Two arms on a rocking shaft carry a bar of suction needles, 400 arms a year. All sizes are from the shaft's axis.

The shaft is 12 mm ground steel. At each arm it has a flat, 1 mm deep and 12 mm long, on the side away from the bar. The bar lies under the arm with its top face 11 mm below the axis. An M6 thread in that face, 59 mm out, takes a bought hand knob with a 30 mm stud from above, so the bar can be changed without tools. The thread is 10 mm deep.

Both arms must sit at the same angle, or the needles will not reach the seed together. The bar weighs about 1 kg and rocks through 30°, 5,000 times an hour. If it jams, each arm sees 7 N m.

Bar height and knob settle most of the profile. The underside is 11 mm below the axis, and I make the arm symmetrical at 22 mm high, so the 30 mm stud enters the bar by 8 mm of its 10. It is sawn from 16 mm 6061 flat bar, which keeps the rocking mass low.

The bore is reamed 0.03 mm over the shaft, with a chamfered mouth for sliding on. An M6 set screw through the 17 mm tail bears on the shaft's flat, so the flats, not the fitter, give both arms the same angle.

The arm reaches 72 mm, enough to carry the 6.6 mm knob hole with metal round it. A jam causes 7,000 / 1,080 mm³ = 6.5 MPa beside the bore. The set screw's grip in that case is the weaker point and is to be tested.

The part in build123d (millimetres):

```python
"""Swing arm, drawn on its side: the shaft's axis is z, with z = 0 on one face of the arm; y is up in the machine, and the arm reaches toward -x to the bar."""

from build123d import *

CLEAR = {3: 3.4, 4: 4.5, 5: 5.5, 6: 6.6, 8: 9}
SHAFT_X = 142
SHAFT_D = 12
SLIP = 0.03
LEAD_IN = 0.5
ARM_THICK = 16
ARM_HIGH = 22
ARM_REACH = 72
ARM_TAIL = 17
KNOB_X = 83
UP = (0, 0, 1)
DOWN = (0, 0, -1)
BACK = (0, 1, 0)
RIGHT = (1, 0, 0)
FROM_BASE = (Align.CENTER, Align.CENTER, Align.MIN)


def facing(point, way, across=None):
    """The plane at a point whose z looks that way."""
    return Plane(point, across or (BACK if abs(way[0]) > 0.9 else RIGHT), way)


def block(x0, x1, y0, y1, z0, z1, mode=Mode.ADD):
    with Locations((x0, y0, z0)):
        Box(x1 - x0, y1 - y0, z1 - z0, align=Align.MIN, mode=mode)


def holes(d, deep, points, way=DOWN):
    with Locations(*[facing(p, way) for p in points]):
        Cylinder(d / 2, deep, align=FROM_BASE, mode=Mode.SUBTRACT)


def countersinks(d, points, way=DOWN):
    with Locations(*[facing(p, way) for p in points]):
        Cone(d / 2, 0, d / 2, align=FROM_BASE, mode=Mode.SUBTRACT)


with BuildPart() as arm:
    block(-ARM_REACH, ARM_TAIL, -ARM_HIGH / 2, ARM_HIGH / 2, 0, ARM_THICK)
    holes(SHAFT_D + SLIP, ARM_THICK, [(0, 0)], UP)
    countersinks(SHAFT_D + 2 * LEAD_IN, [(0, 0, ARM_THICK)])
    holes(6, ARM_TAIL, [(0, 0, ARM_THICK / 2)], RIGHT)
    holes(CLEAR[6], ARM_HIGH, [(KNOB_X - SHAFT_X, -ARM_HIGH / 2, ARM_THICK / 2)], BACK)

result = arm.part
```
